Under each arm of a spraying drone hangs a motor controller. Its board needs a closed tray that gets rid of about 40 W in the rotor's downwash. 80,000 a year.

Datum: the middle of the lid's underside, x outward along the arm, z up.

- The lid's skirt, 2.5 mm thick, leaves 117 by 65 mm inside at its lower edge, z = −19 mm, and narrows by 1° a side toward the lid. A gasket, 1.5 mm thick and 1 mm when pressed, lies under the lid.
- An M3 × 8 screw enters each long side through the skirt, at x = −24, z = −11 mm.
- Board: 106 by 56 mm, its lower face at z = −3.5 mm, with M3 holes at (±48.5, ±23.5).
- The hot transistors are underneath in two rows, each 36 by 9 mm, centred at (25.5, ±11.5), with their faces at z = −5.8 mm. Their faces are live, so a soft pad, 1 mm when pressed, goes between.
- A signal lamp on the board near x = −43 mm must shine downward through a lens of 22 by 50 mm.
- Spray and hosing.

The heat starts in two small strips and has to reach moving air below, so the tray itself is the heat sink. Die-cast A380 gives floor, ribs and fins in one piece.

Two ribs rise from the 2 mm floor to z = −6.8 and leave just the 1 mm for each pad. With a pad of 5 W/mK, 40 W through 648 mm² costs 0.001 / (5 × 0.000648) × 40 = 12 K. Underneath, eleven fins 5 mm deep run across the arm at 8 mm pitch, in the downwash. The step to the air is the larger one: floor and fins offer about 0.013 m², and at some 40 W/m²K that costs 40 / (40 × 0.013) = 77 K. In between, the ribs, 10.2 mm high, cost 0.0102 / (96 × 0.000648) × 40 = 7 K, and the way along the thin floor about as much again. On a 35 °C day the transistors' faces so reach about 138 °C, which they, the board and the parts beside them must be rated for. The tray itself reaches about 115 °C. Lens, glue and gasket must stand that, and the tray needs a hot-surface mark, for it burns a hand that takes hold of the arm soon after landing. A run in the downwash has still to confirm it.

Outside it measures 116.2 by 64.2 mm, which leaves 0.4 mm a side in the skirt. Casting and moulding each vary by about 0.15 mm a side over this length, and paint adds 0.05 mm, together 0.35 mm. A gap of 0.1 mm would be too little: with 1° of taper, a tray that is 0.1 mm a side too wide for its skirt sticks almost 6 mm low.

The gasket's push centres on x = 0, 24 mm from the line of the brief's two screws. Alone, these let the tray tip about them: of the 0.5 mm squeeze only about 0.1 mm is left at the outer end, too little against hosing. The tray therefore has a second pair of threads at x = 24, so that four screws hold it evenly about the push. The skirt's designer is asked for two more holes of 3.4 mm there, at z = −11 mm. Until the skirt has them, only the first pair can be fitted, and the gasket's outer end isn't tight against hosing.

Four posts carry the board, and four thickened spots in the side walls hold the M3 threads. The screws enter by no more than 5.5 mm, so the holes have 6 mm of thread and are drilled 7.5 mm deep, or 8.3 mm with the drill's tip. In spots 7 mm thick they would open into the tray, and water could follow the thread in. The metal there is therefore 9.8 mm thick, which leaves 1.5 mm before the tip.

A 12 by 30 mm window lets the lamp shine down, and the lens is glued over it; the fins stop short of that end. Holes are drilled and tapped after casting, and the case is painted, with the threads and the ribs' tops masked: 0.05 mm of paint at 0.2 W/mK under the pads would cost another 0.00005 / (0.2 × 0.000648) × 40 = 15 K.

CAD program (CadQuery, mm):

```python
"""Controller case. Finned tray for the speed controller's board, with a rib up to each row of transistors and a window for the arm lamp.

The origin lies on the rotor's axis; the brief's datum, the middle of the lid's underside, is at (-126, 0, -26). The axes run the same way."""

from math import radians, tan
import cadquery as cq

SIDES = (1, -1)  # the two signs of mirrored places
DRAFT = 1
SHELL = 2.5  # wall of the lid's skirt
BOARD_EDGE = 4.5
CONTROLLER = (106, 56, (-126, 0))  # length, width and its centre on the arm
ESC_L = 122
ESC_W = 70
ESC_WEB = -26
ESC_LOW = -45
ESC_FIN = 5
ESC_X = CONTROLLER[2][0]
ESC_BOARD_Z = -29.5
ESC_SCREW = (-150, -37)
ESC_SCREWS_X = (ESC_SCREW[0], 2 * ESC_X - ESC_SCREW[0])  # a pair on either side of the gasket's middle, so that the rim presses it evenly
ESC_GASKET_GAP = 1
ESC_GAP = 0.4  # on each side, between the tray and the skirt
FET_X, FET_Y, FET_H = (13, 25.5, 38), 11.5, 2.3  # the bridge's three legs and two rows on the board
SINK_SIZE, SINK_GAP = (36, 9), 1  # the case's rib under each row
LENS_X = -170


def board_holes(board):
    length, width, (x, y) = board
    return [(x + sx * (length / 2 - BOARD_EDGE), y + sy * (width / 2 - BOARD_EDGE)) for sx in SIDES for sy in SIDES]


def slope(length, angle=DRAFT):
    return length * tan(radians(angle))


def post(d, z0, z1, spot, draft=DRAFT):
    """A boss, d across at z0, that narrows toward z1."""
    return cq.Solid.makeCone(d / 2, d / 2 - slope(z1 - z0, draft), z1 - z0, cq.Vector(*spot, z0))


def oblong(length, width, radius=0):
    outline = cq.Sketch().rect(length, width)
    return outline.vertices().fillet(radius) if radius else outline


def pad(length, width, x, y, z0, z1, radius=0, draft=DRAFT, inset=0):
    """An oblong with round corners, drawn from z0 to z1 with draft."""
    far = inset + slope(abs(z1 - z0), draft)
    start = oblong(length - 2 * inset, width - 2 * inset, radius)
    end = oblong(length - 2 * far, width - 2 * far, radius)
    return (
        cq.Workplane("XY", origin=(x, y, z0))
        .placeSketch(start, end.moved(cq.Location((0, 0, z1 - z0))))
        .loft(ruled=True)
    )


TAP_DRILL = {3: 2.5, 4: 3.3, 5: 4.2, 6: 5}


def tapped(size, length):
    """What the drill and tap take away, downward from the origin."""
    d, depth = TAP_DRILL[size], length + size / 2
    return (
        cq.Workplane("XZ")
        .polyline([(0, 1), (size / 2, 1), (size / 2, -length), (d / 2, -length), (d / 2, -depth), (0, -depth - 0.3 * d)])
        .close()
        .revolve(360, (0, 0), (0, 1))
        .val()
    )


def esc_flank(z):
    return ESC_W / 2 - slope(z - ESC_LOW)


ESC_SCREW_PLACES = [
    cq.Location(cq.Plane(origin=(x, s * esc_flank(ESC_SCREW[1]), ESC_SCREW[1]), xDir=(1, 0, 0), normal=(0, s, slope(1))))
    for x in ESC_SCREWS_X for s in SIDES
]
SINKS, SINK_Z = [(ESC_X + FET_X[1], s * FET_Y) for s in SIDES], ESC_BOARD_Z - FET_H - SINK_GAP
CASE_HOLES = [*[place * cq.Location((0, 0, -SHELL - ESC_GAP)) for place in ESC_SCREW_PLACES],  # blind, to keep water out
              *[cq.Location((x, y, ESC_BOARD_Z)) for x, y in board_holes(CONTROLLER)]]
machined = True

floor, rim = ESC_LOW + 2, ESC_WEB - ESC_GASKET_GAP

case = pad(ESC_L, ESC_W, ESC_X, 0, ESC_LOW, rim, 3.5, inset=SHELL + ESC_GAP)
case = case.cut(pad(ESC_L, ESC_W, ESC_X, 0, rim, floor, 2, 2, SHELL + ESC_GAP + 2.1))

for spot in board_holes(CONTROLLER):
    case = case.union(post(7.5, floor, ESC_BOARD_Z, spot, 2))

for x, y in SINKS:
    case = case.union(pad(*SINK_SIZE, x, y, SINK_Z, floor, 1, -2))

for x in ESC_SCREWS_X:
    for s in SIDES:
        case = case.union(pad(8, 9, x, s * 26.5, floor, ESC_SCREW[1] + 4, 1, 2))  # they reach past the drill's tip

for x in range(-152, -70, 8):
    case = case.union(pad(2.6, 60, x, 0, ESC_LOW, ESC_LOW - ESC_FIN, draft=4))

case = case.cut(pad(12, 30, LENS_X + 1, 0, floor, ESC_LOW, 2, 3))

if machined:
    bore = tapped(3, 6)
    for place in CASE_HOLES:
        case = case.cut(bore.moved(place))

result = case
```
